Background: a robot's turning column carries its welding wire on a spool beside a flat upright wall. One bracket holds the spool, its guard and the inlet of the wire conduit.

Places are (x, y) from the spool's axis, in axes leaned 12° to the rear; distances off the wall are from its face.
- Wall: M8 threads at (-16, -190) and (-26, -222).
- Spool: 300 across, its middle 67 off the wall, on an M16 axle.
- Guard: M4 screws at (-10, -70) and (32, 65).
- Conduit inlet: on a flat seat square to the wall at y = 248, centred at x = 124 and 78 off the wall. It needs a 30 mm hole and M5 threads at -40 along x, and at +10 along x, 36 to either side.
- Load: 200 N at the spool's middle, doubled by swings.
- Operators change spools by hand.
- 300 a year.

The wall and the conduit's seat are square to each other, so one bend in one plate joins them. I laser-cut 8 mm S355 and bend it once over a 15 mm inside radius. The lip is 94 wide and stands 130 off the wall, enough for the three M5 threads.

The leg narrows toward the wall's screws, and that is where it works hardest. The weight, 200 N acting 63 mm from the plate's middle, gives 13 N m. A swing of the column pushes level, at worst square to the plate: another 200 N, 190 mm above the upper screw, adds 38 N m. The section through the upper screw hole is about 47 by 8, so it sees about 100 MPa, well below the 355 MPa at which the steel yields.

At 8 mm the plate also has enough thread for the guard's M4 and the inlet's M5 screws, so no nuts are needed behind it. The axle passes through a 17 mm hole. Edges left as cut and square corners on the lip can both cut the hand that changes a spool, so the lip's two free corners are rounded to 10 mm and all outer edges broken by 0.5 mm; then the bracket is painted.

The part in FreeCAD (millimetres):

```python
"""Spool bracket. z = 0 is the wall's face, y = 0 the start of the bend and x = 0 the lip's middle; the spool's axis is at (-102, -225)."""

import math
import FreeCAD as App
import Part
from FreeCAD import Vector

UP = App.Placement()
FAR = App.Rotation(Vector(1, 0, 0), -90)
CLEAR = {3: 3.4, 4: 4.5, 5: 5.5, 6: 6.6, 8: 9, 10: 11, 12: 13.5, 16: 18}

BRACKET_T, BRACKET_BEND, BRACKET_HALF, BRACKET_LIP = 8, 15, 47, 130
BRACKET_LEG = [(-47, -20, 20), (-156, -227, 80), (-151, -462, 6), (-105, -462, 6), (-63, -233, 80), (47, -20, 20)]
BRACKET_BOLTS, SPOOL_AT, GUIDE_AT = [(-118, -415), (-128, -447)], (-102, -225), (22, 78)
GUIDE_BOLTS = [(-40, 0), (10, 36), (10, -36)]
GUIDE = App.Placement(Vector(GUIDE_AT[0], BRACKET_BEND + BRACKET_T, GUIDE_AT[1]), FAR)


def outline(points):
    """A face through the corners; a third number rounds that corner."""
    corners = []
    for i, (x, y, *radius) in enumerate(points):
        p = Vector(x, y, 0)
        if radius:
            r = radius[0]
            a = (Vector(*points[i - 1][:2], 0) - p).normalize()
            b = (Vector(*points[(i + 1) % len(points)][:2], 0) - p).normalize()
            half = a.getAngle(b) / 2
            length = r / math.tan(half)
            middle = p + (a + b).normalize() * (r / math.sin(half) - r)
            corners.append((p + a * length, middle, p + b * length))
        else:
            corners.append((p,))
    edges = []
    for corner, following in zip(corners, corners[1:] + corners[:1]):
        if len(corner) == 3:
            edges.append(Part.Arc(*corner).toShape())
        edges.append(Part.LineSegment(corner[-1], following[0]).toShape())
    return Part.Face(Part.Wire(edges))


def bores(points, d, start, end, frame=UP):
    """Cylinders along the frame's z."""
    axis = frame.Rotation.multVec(Vector(0, 0, 1))
    return [Part.makeCylinder(d / 2, end - start, frame.multVec(Vector(x, y, start)), axis) for x, y in points]


WIRE_HOLE = 30
AXLE_HOLE = 17
GUARD_BOLTS = [(-10, -70), (32, 65)]  # from the axle
GUARD = App.Placement(Vector(*SPOOL_AT, BRACKET_T), App.Rotation())
LIP_ROUND, EDGE_BREAK = 10, 0.5  # for the hand that changes a spool

inner, outer = BRACKET_BEND, BRACKET_BEND + BRACKET_T
plate = outline([(BRACKET_HALF, 0), (-BRACKET_HALF, 0), *BRACKET_LEG]).extrude(Vector(0, 0, BRACKET_T))


def side(y, z):
    return Vector(-BRACKET_HALF, y, z)


# the bend and the lip
c = math.sqrt(0.5)
profile = Part.Wire([
    Part.Arc(side(0, 0), side(outer * c, outer - outer * c), side(outer, outer)).toShape(),
    Part.LineSegment(side(outer, outer), side(outer, BRACKET_LIP)).toShape(),
    Part.LineSegment(side(outer, BRACKET_LIP), side(inner, BRACKET_LIP)).toShape(),
    Part.LineSegment(side(inner, BRACKET_LIP), side(inner, outer)).toShape(),
    Part.Arc(side(inner, outer), side(inner * c, outer - inner * c), side(0, BRACKET_T)).toShape(),
    Part.LineSegment(side(0, BRACKET_T), side(0, 0)).toShape(),
])
lip = Part.Face(profile).extrude(Vector(2 * BRACKET_HALF, 0, 0))
bracket = plate.fuse(lip).removeSplitter()

# the lip's free corners
corners = [e for e in bracket.Edges
           if e.CenterOfMass.z > BRACKET_LIP - 0.01 and abs(e.CenterOfMass.x) > BRACKET_HALF - 0.01]
bracket = bracket.makeFillet(LIP_ROUND, corners)

# from the lip's end it follows the smooth outline all round, on both sides of the plate
ends = [e for e in bracket.Edges
        if e.CenterOfMass.z > BRACKET_LIP - 0.01 and abs(e.CenterOfMass.x) < 0.01]
bracket = bracket.makeChamfer(EDGE_BREAK, ends)

bracket = bracket.cut(
    bores(BRACKET_BOLTS, CLEAR[8], 0, BRACKET_T)
    + bores([SPOOL_AT], AXLE_HOLE, 0, BRACKET_T)
    + bores(GUIDE_BOLTS, 5, -BRACKET_T, 0, GUIDE)
    + bores(GUARD_BOLTS, 4, -BRACKET_T, 0, GUARD)
    + bores([(0, 0)], WIRE_HOLE, -BRACKET_T, 0, GUIDE)
)

result = bracket
Part.show(result)
```
